An upright camera column stands in the hollow lift screw of a warehouse robot. Dust and small items that fall down the well would land on a second camera and its light. A fixed floor closes most of the well; this part closes the gaps that it leaves.

Positions are from the screw's axis:
- Screw bore: 180 mm. It slides up and down past the part by 60 mm and must not be scratched or held.
- Fixed floor: flat aluminium, 174 mm across, under the part.
- Column: sheet 56 mm wide and 3 mm thick, its middle 14.5 mm in front.
- Cable grommet: 18 mm across, 45 mm behind.
- Two screw heads, 10 mm across, 74 mm to each side.

Grease may run down the bore. 300 a year.

The floor stops 3 mm short of the moving bore, and this part has to fill that ring without harming the screw. A rubber mat does it, in NBR because of the grease, die cut from 2 mm sheet and glued to the floor.

It is 179.8 mm across. That leaves 0.1 mm to the bore as drawn. A die cuts rubber of this size to about ±0.5 mm across, so the real gap lies between 0.35 mm and a light press of 0.15 mm. Even 0.35 mm all round is under 1% of the well's area, too little for dust to pass in quantity. If the mat comes out large or the screw runs slightly off centre, the free edge, 2.9 mm wide, bends instead of scoring it.

The slot for the column is cut to the column's own 56 × 3 mm, so the rubber closes right round it. The 18 mm hole fits round the grommet. Two 11 mm holes clear the screw heads, so the mat lies flat and the screws can be reached without lifting it.

CAD program (CadQuery, mm):

```python
"""Well seal. A mat that closes round the column and ends 0.1 short of the screw's bore."""

import cadquery as cq

THROAT_D = 180
READER_T = 26
FLOOR = 30
SHEET_T = 2
STOUT_T = 3
COLUMN_W = 56
GROMMET_AT = (0, -45)
GROMMET_D = 14
COLUMN_LINE = [(104, FLOOR + 1.5), (72, FLOOR + 1.5), (72, 104), (READER_T / 2 + 1.5, 104), (READER_T / 2 + 1.5, 208)]
COUNTERBORE = {5: 9.5, 6: 11, 8: 15}


def both_sides(*points):
    return [(side * x, y) for side in SIDES for x, y in points]


SIDES = (-1, 1)
WELL_PILLARS = both_sides((74, 0))


seal = (
    cq.Workplane("XY")
    .circle(THROAT_D / 2 - 0.1)
    .pushPoints([(0, COLUMN_LINE[-1][0])])
    .rect(COLUMN_W, STOUT_T)
    .pushPoints([GROMMET_AT])
    .circle((GROMMET_D + 4) / 2)
    .pushPoints(WELL_PILLARS)
    .circle(COUNTERBORE[6] / 2)
    .extrude(SHEET_T)
)

result = seal
```
